The horn turns a pushrod's pull into aileron movement, 20° each way. It is bonded under a wooden aileron.

From the hinge line, y aft and z up: the aileron's flat underside lies at z −16.3 at y 14 and −15.2 at y 38. Ahead of about y 12 there is no underside to bond to, as the front leans back. The rod's pin must sit at y 0, z −24, exactly under the hinge, because the servo's arm is also 24 mm and the two must move alike. The pin is 2 mm in diameter, in a steel fork with a slot 2.8 mm wide. The fork comes from ahead and 14° below.

A stalled servo gives 1.5 N m. With the aileron 20° down, the rod is 34° off square to the arm, whose lever is then 24 x cos 34° = 19.9 mm, so 1,500 / 19.9 = 75 N at the pin. Outdoors, rain, −10 to 40 °C. The same piece serves left and right; 240 a year.

The pin has to be under the hinge, but the bonding face starts 14 mm behind it. So the horn is a blade that reaches forward from a foot. A blade with a foot across it is awkward to cut from sheet and easy to sinter, and PA12 is strong enough.

The foot is 24 x 16 mm and 2 mm thick, sloped to the aileron's underside with 0.1 mm for glue. Over 384 mm² the 75 N is only 0.2 MPa in shear. The width resists sideways tipping.

The blade is 2.5 mm thick, for 0.3 mm of play in the fork. Where it leaves the foot it is about 7.5 mm deep: 75 N at some 5.5 mm gives under 20 MPa in bending. The pin's hole is 2.2 mm, in a 6 mm round end that leaves 1.9 mm of wall, and the pin presses on it with about 15 MPa. The horn is symmetrical across the blade, so one shape fits both wings.

The model, in build123d:

```python
"""Aileron horn."""

from bisect import bisect
from build123d import *

GLUE = 0.1  # bond line
FAIRING_ROWS = [  # x, leading edge, trailing edge, half thickness above, below, droop of the trailing edge
    (0, -208, 372, 31.8, 50, -2), (40, -199, 360, 31.4, 50, -2), (75, -180, 318, 30.2, 50, -2), (95, -162, 272, 29, 46, -1),
    (108, -152, 243, 28.2, 38, 0), (118, -147, 229, 27.8, 31, 0), (128, -146, 224, 27.5, 27.5, 0)]
ROOT_X = FAIRING_ROWS[-1][0]
TIP_X = 1731
WING_ROWS = [(ROOT_X, *FAIRING_ROWS[-1][1:4]), (TIP_X, -23, 198, 16)]  # x, leading edge, trailing edge, half thickness
CAMBER = 0.53
EDGE = 1.2
SERVO_X = 1150
AILERON_X = 930
HINGE_Y = 155.5
AILERON_GAP = 1
TAIL_EDGE = 0.7
ARM = 24
ARM_X = 19.25
ARM_T = 2.5
LINK_PIN = 2


def between(rows, at):
    """The row at that station, on a fair curve through the given rows."""
    def slope(j, i):
        spans = [(rows[m + 1][0] - rows[m][0], rows[m + 1][i] - rows[m][i]) for m in (j - 1, j) if 0 <= m < len(rows) - 1]
        if spans[0][1] * spans[-1][1] <= 0:
            return 0
        return sum(rise / run ** 2 for run, rise in spans) / sum(1 / run for run, _ in spans)

    k = min(max(bisect([r[0] for r in rows], at) - 1, 0), len(rows) - 2)
    a, b = rows[k], rows[k + 1]
    h = b[0] - a[0]
    t = (at - a[0]) / h
    return [(1 + 2 * t) * (1 - t) ** 2 * a[i] + t * t * (3 - 2 * t) * b[i] + h * t * (1 - t) * ((1 - t) * slope(k, i) - t * slope(k + 1, i)) for i in range(1, len(a))]


def foil_point(u, side, lead, trail, half, camber=0, edge=TAIL_EDGE, inset=0, droop=0):
    """A point of a four-digit NACA section: at u of the chord, above (1) or below (-1)."""
    def at(u):
        form = 10 * (0.2969 * u ** 0.5 - 0.126 * u - 0.3516 * u ** 2 + 0.2843 * u ** 3 - 0.1036 * u ** 4)
        mean = 1 - ((u - 0.4) / (0.4 if u < 0.4 else 0.6)) ** 2
        return Vector(lead + u * (trail - lead), half * (side * form + camber * mean) + side * edge * u + droop * u ** 3)

    along = (at(u + 1e-4) - at(u)).normalized() if u else Vector(0, side)
    return at(u) + Vector(along.Y, -along.X) * (side * inset)


def wing_point(x, u, side, inset=0):
    p = foil_point(u, side, *between(WING_ROWS, x), CAMBER, EDGE, inset)
    return Vector(x, p.X, p.Y)


def chord_part(rows, x, y):
    lead, trail, _ = between(rows, x)
    return (y - lead) / (trail - lead)


AILERON_ENDS = (AILERON_X + AILERON_GAP, TIP_X - AILERON_GAP)
HINGE_ENDS = [wing_point(x, chord_part(WING_ROWS, x, HINGE_Y), 1) - Vector(0, 0, 1.4) for x in AILERON_ENDS]
HINGE_DIR = (HINGE_ENDS[1] - HINGE_ENDS[0]).normalized()
AILERON_HINGE = Plane(HINGE_ENDS[0], HINGE_DIR, HINGE_DIR.cross(Vector(0, 1, 0))).location
AILERON_FEET = [wing_point(x, chord_part(WING_ROWS, x, HINGE_Y), -1) for x in AILERON_ENDS] + [wing_point(AILERON_ENDS[0], 1, -1)]
AILERON = Plane(AILERON_FEET[0], AILERON_FEET[1] - AILERON_FEET[0], (AILERON_FEET[1] - AILERON_FEET[0]).cross(AILERON_FEET[2] - AILERON_FEET[0])).location
AILERON_HORN = AILERON_HINGE * Pos(SERVO_X + ARM_X - AILERON_ENDS[0], 0, 0)

foot = Plane(AILERON_HORN.inverse() * AILERON)
y0, y1 = 14, 38
z0, z1 = (foot.origin.Z - (foot.z_dir.Y * (y - foot.origin.Y) - foot.z_dir.X * foot.origin.X) / foot.z_dir.Z - GLUE for y in (y0, y1))
with BuildPart() as part:
    with BuildSketch(Plane.YZ):
        Polygon((y0, z0 - 2), (y1, z1 - 2), (y1, z1), (y0, z0), align=None)
    extrude(amount=8, both=True)
    with BuildSketch(Plane.YZ):
        Polygon((0, -ARM - 3), (8, -ARM - 3), (y1, z1 - 1), (y0, z0 - 1), (0, -ARM + 3), align=None)
        with Locations((0, -ARM)):
            Circle(3)
            Circle(LINK_PIN / 2 + 0.1, mode=Mode.SUBTRACT)
    extrude(amount=ARM_T / 2, both=True)

result = part.part
```
